- Senses cabinet air from 0 to 60 °C and carries the moving contact of a snap thermostat, at 5.2 A. Warming must move the contact rearward, off the fixed contact.
- Datum: the stack's axis, and the blade's rear clamping plane.
- It is clamped out to 5.5 mm from the axis, round a 6.35 mm square bush.
- The moving contact has a 1.6 mm shank and sits at 31.3 mm. It travels 0.6 mm between fixed contact and rear stop.
- A horseshoe spring pushes outward along the blade with 10.5 N. Its seat lies at 27.5 mm, 0.5 mm behind the clamping plane, and takes an edge up to 2.4 mm long. The spring must rock there with almost no friction.
- The spring's legs, 4.4 mm wide, pass through the blade's plane between 22 and 28 mm.
- The spring's other end bears on an anchor leaf, up to 4.4 mm wide, that is clamped against the blade's front and reaches out to 23 mm. The dial presses this leaf rearward, into the blade's plane.
- The housing wall is 34.9 mm from the axis.
- Switching difference at most 10 K.
- 20,000 a year.

The blade is sensor, conductor and half of the toggle, so I stamp it in one piece from copper-cored bimetal strip, 0.4 mm thick. The copper keeps the current from heating the sensor: I estimate 1 K at 5.2 A, still to be tested. The layer that expands more faces the fixed contact, so warming bends the blade away from it.

With a deflection constant of 15 x 10⁻⁶ per kelvin, the contact's free movement is 15 x 10⁻⁶ x 25.8² / 0.4 = 0.025 mm/K.

A 6.4 mm window, open from the clamp to 29.2 mm, gives the anchor leaf and the spring's legs 1 mm each side. It leaves two 2.8 mm rails, 2.2 mm² together, which carry the current and the spring's pull.

From the far end a 2 mm tongue reaches back into the window and is bent 45° rearward. Only its sharp front corner touches the seat, so the spring rocks on a line. Tumbling would round that corner, so the blade isn't tumbled.

A 6.5 mm square hole keys the blade on the bush.

CAD program (build123d, mm):

```python
"""Bimetal blade."""

from contextlib import contextmanager
from math import cos, radians, sin
from build123d import *

LEAF_W = 12
SPACER_D = 11
SQUARE = 6.5
SQUARE_R = 0.6
BLADE_T = 0.4
WINDOW_W = 6.4
KNIFE_W = 2
KNIFE_ANGLE = 45
KNIFE_DROP = 0.7
BLADE_R = 0.4
U_ROOT = SPACER_D / 2
U_SEAT = 27.5
U_WINDOW = 29.2
U_CONTACT = 31.3
U_END = 34
SHANK_HOLE = 1.6


@contextmanager
def pad(start, end, draft=0, on=Plane.XY, blend=0, mode=Mode.ADD):
    """Sketch and extrude from one level of a plane to another; draft narrows it on the way, blend rounds its far edges."""
    with BuildSketch(mode=Mode.PRIVATE) as sketch:
        yield
    faces = [face if face.normal_at().Z > 0 else -face for face in sketch.sketch.faces()]
    solid = extrude(faces, abs(end - start), taper=draft, mode=Mode.PRIVATE)
    if blend:
        solid = solid.fillet(blend, solid.edges().group_by(Axis.Z)[-1])
    add(on.offset(start).location * (solid if end > start else solid.mirror(Plane.XY)), mode=mode)


def pocket(start, end, draft=0, on=Plane.XY, blend=0):
    return pad(start, end, draft, on, blend, Mode.SUBTRACT)


def outline(corners, mode=Mode.ADD):
    """A polygon of (x, y) or (x, y, corner radius)."""
    face = Face(Wire.make_polygon([corner[:2] for corner in corners]))
    for x, y, radius in (corner for corner in corners if len(corner) == 3):
        face = face.fillet_2d(radius, [face.vertices().sort_by_distance((x, y, 0))[0]])
    add(face if face.normal_at().Z > 0 else -face, mode=mode)


def mirrored(half):
    return half + [(x, -y, *radius) for x, y, *radius in reversed(half)]


def turned(x, y, angle):
    return x * cos(radians(angle)) - y * sin(radians(angle)), x * sin(radians(angle)) + y * cos(radians(angle))


def circles(d, *places):
    with Locations(*places):
        Circle(d / 2)


STACK_HOLE = mirrored([(-SQUARE / 2, -SQUARE / 2, SQUARE_R), (SQUARE / 2, -SQUARE / 2, SQUARE_R)])
BLADE = mirrored([(-LEAF_W / 2, -LEAF_W / 2, 5), (U_END, -LEAF_W / 2, 2)])


def leaf(thickness, shape, windows=(), holes=()):
    """Adds a flat stamping; its square hole keys it on the stack bush."""
    with pad(0, thickness):
        outline(shape)
        for window in (STACK_HOLE, *windows):
            outline(window, Mode.SUBTRACT)
    for d, at in holes:
        with pocket(0, thickness):
            circles(d, at)


def tongue(u, way, thickness, radius):
    """Where the bend of a tongue begins and the flat beyond it, for a knife edge at u, KNIFE_DROP behind the leaf's middle plane."""
    s, c, outer = sin(radians(KNIFE_ANGLE)), cos(radians(KNIFE_ANGLE)), radius + thickness
    flat = (KNIFE_DROP + thickness / 2 - outer * (1 - c)) / s
    return u - way * (outer * s + flat * c), flat


def knife_edge(u, way, thickness, radius):
    """Adds a tongue that is bent back, so that one sharp corner leads and the toggle rocks on that line alone; returns its root."""
    (start, flat), outer = tongue(u, way, thickness, radius), radius + thickness
    with pad(-KNIFE_W / 2, KNIFE_W / 2, on=Plane((start, 0, -radius), (way, 0, 0), (0, -way, 0))):
        outline([(0, 0), turned(0, 2 * outer, -KNIFE_ANGLE), (0, 2 * outer)])
        Circle(outer, mode=Mode.INTERSECT)
        Circle(radius, mode=Mode.SUBTRACT)
        outline([turned(x, y, -KNIFE_ANGLE) for x, y in ((0, radius), (flat, radius), (flat, outer), (0, outer))])
    return start


def blade_window(end):
    return mirrored([(U_ROOT, -WINDOW_W / 2, 0.5), (U_WINDOW, -WINDOW_W / 2, 0.5), (U_WINDOW, -KNIFE_W / 2, 0.3), (end, -KNIFE_W / 2)])


with BuildPart() as blade:
    root = knife_edge(U_SEAT, -1, BLADE_T, BLADE_R)
    leaf(BLADE_T, BLADE, [blade_window(root)], [(SHANK_HOLE, (U_CONTACT, 0))])

result = blade.part
```
